Each end of a pool robot's hull needs a cover over its brush that also guides the lid's push-button latch and the plunger that lifts the lid. Positions are in mm from the pool floor under the robot's middle: x outward, y across, z up.
- Hull: end wall at x 139; 3.5 mm screws come outward through it at y ±95, z 183.
- Outer shell: inner face at y 0 near x 188 at z 178, and x 186 at z 190.
- Plunger: Ø16, axis x 156, travel 7, with a stem about Ø6 that a Ø9 washer holds from below at z 174. Its Ø11 spring stands at z 176 and pushes with up to 10 N.
- Latch: slides 4 inward along x. Its hook plate is 38 wide, with its inner face at x 169.5, just above z 190; its barbed tongue, 30 wide, runs just below z 174, with the barb's outer end at x 174.5 and its top at z 174.6. The button is 40 wide, with its back at x 189 at z 178, and x 187 at z 190. A Ø7 spring on the axis z 182 pushes it out from x 167.5 with up to 15 N.
- Wet with pool water, 40,000 needed a year.

Guides for two moving parts and a cover can be one ABS moulding, which leaves no alignment to do by hand. It is a shallow tray, 12 mm deep with 2.5 mm walls and its top at z 190. The outer edge is bowed and stays inside the shell.

The plunger runs in a well 16.8 mm wide at the mouth, closed by a floor at z 174 to 176 with a 6.6 mm hole for the stem. The spring stands on that floor and the washer stops under it, so one floor takes both loads. The radius round the floor is only 0.2 mm, because the plunger has 0.25 mm beside it there. The 0.8 mm used at the roof would catch its rim 0.2 mm early, and it would travel 6.8 mm and not 7. The spring's 10 N bends the floor's edge with only about 1 MPa, which ABS bears even at so small a radius.

A rib at x 165 to 167.5 is the latch spring's seat. Two raised guides leave 0.3 mm on each side of the hook plate, and their returns stop it after 4 mm. A shallow way in the underside gives the tongue's barb room to travel, and its end keeps the latch from falling out.

Screw bosses 7.4 mm across are tied to the roof by webs. One slide forms both pilot holes. The opening for the button leans 4 degrees, where the mould's halves shut on each other.

The model, in CadQuery:

```python
"""Hood."""

import math
import cadquery as cq

DRAFT, FINE = 1, 0.6  # usual draft; draft of bores
SHUT_OFF = 4  # lean of faces on which the mould's halves shut
WALL = 2.5
COVE = 1.2
ROOT = 0.8
PILOT = {2.2: 1.7, 2.9: 2.3, 3.5: 2.8, 4.2: 3.4}  # holes for thread-forming screws
UP = (0, 0, 1)
DOWN = (0, 0, -1)
EAST = (1, 0, 0)
TUB = [(16, 115, 162), (67, 116, 163), (117, 137.8, 166), (232, 139.8, 172.6)]  # the hull: rows of (height, half length, half width)
HOOD_X, HOOD_BOW = 185, 1500  # its outer edge, and the radius of that edge in plan
HOOD_Z, HOOD_Y, HOOD_SCREW_Y, HOOD_SCREW_Z = 190, 149, 95, 183
PLUNGER_X = 156
PLUNGER_D = 16
WELL_Z = 174
BUTTON_WIDE = 40
LATCH_X = 169.5
LATCH_WIDE = 38
LATCH_TRAVEL = 4
KEEPER_X, KEEPER = 174.5, 0.8  # a barb on the tongue keeps the latch in its hood until the shell is on


def slope(angle):
    return math.tan(math.radians(angle))


def peg(at, d, length, way=UP, draft=DRAFT):
    """A round boss or core pin: d across at its root, narrowing along way."""
    at, way = cq.Vector(at), cq.Vector(way)
    if draft:
        solid = cq.Solid.makeCone(d / 2, d / 2 - length * slope(draft), length, at, way)
    else:
        solid = cq.Solid.makeCylinder(d / 2, length, at, way)
    return cq.Workplane(obj=solid)


def hole(at, d, length, way=UP):
    return peg(at, d, length, way, 0)


def brick(x0, x1, y0, y1, z0, z1):
    return cq.Workplane("XY", origin=(x0, y0, z0)).box(x1 - x0, y1 - y0, z1 - z0, centered=False)


def pad(x0, x1, y0, y1, z0, z1, draft=DRAFT):
    """A rib, block or pocket with its root at z0, narrowing toward z1."""
    dx, dy, t = abs(x1 - x0), abs(y1 - y0), abs(z1 - z0) * slope(draft)
    return (
        cq.Workplane("XY", origin=((x0 + x1) / 2, (y0 + y1) / 2, z0))
        .rect(dx, dy)
        .workplane(offset=z1 - z0)
        .rect(dx - 2 * t, dy - 2 * t)
        .loft(ruled=True)
    )


def notches(part, where):
    """The sharp inside edges of a piece, among those whose middles lie where asked."""
    body = part.val()

    def is_notch(edge):
        middle = edge.positionAt(0.5)
        if not where(middle):
            return False
        faces = edge.ancestors(body, "Face").Faces()
        if len(faces) != 2:
            return False
        n0, n1 = (face.normalAt(middle) for face in faces)
        # beside an inside edge there is material, beside an outside edge there is none
        return n0.cross(n1).Length > 0.5 and body.isInside(middle + (n0 - n1) * 0.01)

    return part.edges().filter(is_notch)


def at_level(*heights):
    return lambda at: any(abs(at.z - z) < 0.01 for z in heights)


def twins(*shapes):
    """The shapes, and their like on the other side of the plane y = 0."""
    return [*shapes, *(s.mirror("XZ") for s in shapes)]


def tub_x(z):
    """The outside of the tub's upper end wall at that height."""
    (z0, x0, _), (z1, x1, _) = TUB[-2:]
    return x0 + (x1 - x0) * (z - z0) / (z1 - z0)


def hood_body(by, low):
    middle = HOOD_X - HOOD_BOW
    plan = peg((middle, 0, low), 2 * (HOOD_BOW - by), HOOD_Z - low + 1, UP, 4).rotate((middle, 0, 0), (middle, 0, 1), 180)
    return plan.intersect(pad(tub_x(low) + by, 200, by - HOOD_Y, HOOD_Y - by, low, HOOD_Z - by))


def button_way():
    return pad(LATCH_X + 11, 200, -BUTTON_WIDE / 2 - 1.8, BUTTON_WIDE / 2 + 1.8, HOOD_Z + 1, HOOD_Z - 13, SHUT_OFF)


def hood_pilots():
    return twins(peg((120, HOOD_SCREW_Y, HOOD_SCREW_Z), PILOT[3.5] + 0.5, 32, EAST, FINE))


low, roof, face = HOOD_Z - 12, HOOD_Z - WALL, LATCH_X + 11
stop, guide = LATCH_X - LATCH_TRAVEL, LATCH_WIDE / 2 + 0.3

hood = hood_body(0, low).edges(">Z").edges(">X").chamfer(2)
hood = hood.cut(hood_body(WALL, low))
hood = notches(hood, lambda at: at.x > face).chamfer(COVE)
hood = notches(hood, lambda at: at.x < PLUNGER_X or abs(at.y) > HOOD_SCREW_Y).fillet(COVE)
hood = hood.cut(button_way())
hood = hood.union(peg((PLUNGER_X, 0, roof + 1), PLUNGER_D + 5.4, roof + 1 - WELL_Z, DOWN))  # well of the plunger

# guides and stops of the latch
for rib in twins(
    pad(PLUNGER_X + 6, face - 1, 5.2, 7.4, roof + 1, WELL_Z),
    pad(stop - 2, face - 1, guide, guide + 2, HOOD_Z - 1, HOOD_Z + 5),
    pad(stop - 2, stop, 12, guide + 1, HOOD_Z - 1, HOOD_Z + 5),
):
    hood = hood.union(rib)
hood = hood.union(pad(PLUNGER_X + 9, PLUNGER_X + 11.5, -6, 6, roof + 1, WELL_Z))  # seat of the latch spring

# screw bosses
x = tub_x(HOOD_SCREW_Z) + 1
web = pad(x, x + 14, HOOD_SCREW_Y - 3.8, HOOD_SCREW_Y + 3.8, roof + 1, HOOD_SCREW_Z)
for boss in twins(hole((x + 0.1, HOOD_SCREW_Y, HOOD_SCREW_Z), 7.4, 13.8, EAST).union(web)):
    hood = hood.union(boss)

for bore in [
    peg((PLUNGER_X, 0, HOOD_Z), PLUNGER_D + 0.8, HOOD_Z - WELL_Z - 2, DOWN, FINE),
    hole((PLUNGER_X, 0, WELL_Z), 6.6, 3),
    *hood_pilots(),
]:
    hood = hood.cut(bore)
hood = hood.cut(brick(PLUNGER_X + 11.6, KEEPER_X + 0.3, -8, 8, WELL_Z, WELL_Z + KEEPER + 0.2))  # the barb's way
hood = notches(hood, lambda at: at_level(roof)(at) and abs(at.y) < PLUNGER_D).fillet(ROOT)
hood = notches(hood, at_level(WELL_Z + 2)).fillet(0.2)  # less than the gap beside the plunger, so that its rim reaches the floor

result = hood
```
